- Covers the service opening on top of a robot's inner arm, over the screws and grease plug of the shoulder joint.
- Datum: the shoulder axis, and the arm's top face.
- The arm has a round recess, 160 mm across and 1.5 mm deep. Inside it the opening is 140 mm across.
- Three bosses in the opening carry M4 threads on a 130 mm circle, at 60°, 180° and 300°.
- No working load; it is wiped down and lifted off for greasing.
- Coolant mist, 5 to 40 °C. It is in plain view.
- Yearly need: 500.

This is a disc that is seen, wiped and now and then removed. Bright stainless 304 needs no paint that a screwdriver could chip, and coolant mist doesn't rust it. A laser cuts outline and holes in one pass.

The sheet is 1.5 mm thick, equal to the recess, so the lid lies flush and leaves no edge to catch a sleeve or a hose. At 158 mm across it has 1 mm of play all round. That covers the tolerance of the recess and still overlaps the 140 mm opening by 9 mm.

Three 4.5 mm holes on the 130 mm circle match the bosses. They are evenly spaced, so the lid goes on in any of three positions and either way up.

The model, in CadQuery:

```python
"""Shoulder lid. The shoulder axis is z; z = 0 is the lid's underside, on the recess floor, 1.5 mm below the arm's top face."""

import cadquery as cq

CLEAR = {3: 3.4, 4: 4.5, 5: 5.5, 6: 6.6, 8: 9, 10: 11}
SHOULDER_LID = (158, 130)
LID_T = 1.5

lid = SHOULDER_LID

plate = (
    cq.Workplane("XY")
    .circle(lid[0] / 2)
    .extrude(LID_T)
    .faces(">Z")
    .workplane(origin=(0, 0, LID_T))
    .polarArray(lid[1] / 2, 60, 360, 3)
    .hole(CLEAR[4])
)

result = plate
```
